This wheel carries a tracked cart on the inside of its rubber belt, with up to 19 kN down and 16 kN sideways in a turn, in wet grit; 960 are needed a year. From the inboard face of its 94 mm width, two 30206 taper roller bearings have their cups' front faces at 23.25 and 70.75 mm, with cages 57 mm across standing 3 mm proud, a 62 by 7 seal lies at 3 to 10 mm, and a 39.6 mm hub cap with an O-ring closes the outboard side between 75 and 81 mm. A 19.5 mm spacer parts the two cups, and a 4 mm ring of 58 mm bore stands between the inboard cup and the circlip that holds it. The belt runs on two steel wear rings, 102 mm outside, 94 bore and 32 wide, each with a 2 mm lip at the wheel's face and an inner end closed to 92 mm over its last 3 mm, and the belt's guide lugs, 28 mm across and 11 high, pass between them.

Everything here is round, so the wheel is turned from C45. The ring seats and the bearing seat are cut in one holding, so they run true to each other.

- **Ring seats:** 94.09 mm, a press fit. Each tapers by 1 mm in radius over its last 3 mm, where the ring's closed end locks against side load. The wheel's faces stand 2 mm back for the lips.
- **Groove:** 30 wide and 74 across. The lugs reach down to 80 mm, so they clear the floor by 3 mm, and 6 mm of wall is left over the bearings.
- **Bearing seat:** one 61.98 mm bore for both cups. It ends at a step outboard, with a 58 mm relief for the cage, and has a groove for a 62 mm circlip inboard.
- **Web:** 6 mm thick with a 40 mm hole, in which the cap's O-ring seals. It lies in a dish with four 6 mm holes, kept blind so that the bearings stay sealed.

CAD program (CadQuery, mm):

```python
"""Road wheel."""

import cadquery as cq

LUG_W = 7
SLOT_W = 14
GROOVE_W = SLOT_W + 2 * LUG_W + 2  # leaves 1 mm free on each side of the belt's guide lugs
WHEEL_W = 94
RIM_W = (WHEEL_W - GROOVE_W) / 2
TYRE_BORE = 94
TYRE_LIP = 2
TYRE_GRIP = 0.09
TYRE_CRIMP = (1, 3)  # depth and length of the taper beside the wheel's groove, on which the tyre's inner end is closed
GROOVE_D = 74  # clears the guide lugs
DISH_D, DISH_FLOOR_D, DISH_Z, WEB_HOLE_D = 84, 72, 81, 40
DISH_HOLE_D, DISH_HOLE_R, DISH_HOLE_DEPTH = 6, 27.5, 3  # blind, so that the bearings stay sealed
WHEEL_BEARING, CUP_W, BEARING_T = (30, 62, 16), 14, 17.25  # taper roller bearing 30206, a pair back to back
CONE_Z = (20, 74)  # the cones' back faces, from the wheel's inboard face
CUP_Z = (CONE_Z[0] + BEARING_T - CUP_W, CONE_Z[1] - BEARING_T + CUP_W)  # the cups' front faces
CAGE_ROOM_D, CAGE_ROOM = 58, 4  # kept free before each cup; the 30206's cage needs 57 by 3
WEB_Z = CONE_Z[1] + 1
WHEEL_CLIP_Z = CUP_Z[0] - CAGE_ROOM
BEARING_GRIP = 0.02  # taken off the seat of the bearings' cups (N7)
CLIP_GROOVE_D = 65
CLIP_GROOVE_W = 2.15
CHAMFER = 1


def wheel_body(d, lip, taper=(1, 1)):
    """A twin-rim wheel of diameter d whose faces stand lip inside the wheel's width, with its bearing seat and dish; the rims taper toward the groove."""
    r, seat = d / 2, (WHEEL_BEARING[1] - BEARING_GRIP) / 2
    top, (drop, run) = WHEEL_W - lip, taper
    section = [
        # inboard face
        (seat, lip + CHAMFER),
        (seat + CHAMFER, lip),
        (r - CHAMFER, lip),
        (r, lip + CHAMFER),
        # rims and groove
        (r, RIM_W - run),
        (r - drop, RIM_W),
        (GROOVE_D / 2, RIM_W),
        (GROOVE_D / 2, WHEEL_W - RIM_W),
        (r - drop, WHEEL_W - RIM_W),
        (r, WHEEL_W - RIM_W + run),
        # outboard face and dish
        (r, top - CHAMFER),
        (r - CHAMFER, top),
        (DISH_D / 2, top),
        (DISH_FLOOR_D / 2, DISH_Z),
        # web hole and bearing seat
        (WEB_HOLE_D / 2 + CHAMFER, DISH_Z),
        (WEB_HOLE_D / 2, DISH_Z - CHAMFER),
        (WEB_HOLE_D / 2, WEB_Z),
        (CAGE_ROOM_D / 2, WEB_Z),
        (CAGE_ROOM_D / 2, CUP_Z[1]),
        (seat, CUP_Z[1]),
    ]
    clip_groove = (
        cq.Workplane("XY", origin=(0, 0, WHEEL_CLIP_Z))
        .circle(CLIP_GROOVE_D / 2)
        .extrude(-CLIP_GROOVE_W)
    )
    return (
        cq.Workplane("XZ")
        .polyline(section)
        .close()
        .revolve(360, (0, 0, 0), (0, 1, 0))
        .cut(clip_groove)
    )


dish_holes = (
    cq.Workplane("XY", origin=(0, 0, DISH_Z))
    .polarArray(DISH_HOLE_R, 45, 360, 4)
    .circle(DISH_HOLE_D / 2)
    .extrude(-DISH_HOLE_DEPTH)
)

result = wheel_body(TYRE_BORE + TYRE_GRIP, TYRE_LIP, TYRE_CRIMP).cut(dish_holes)
```
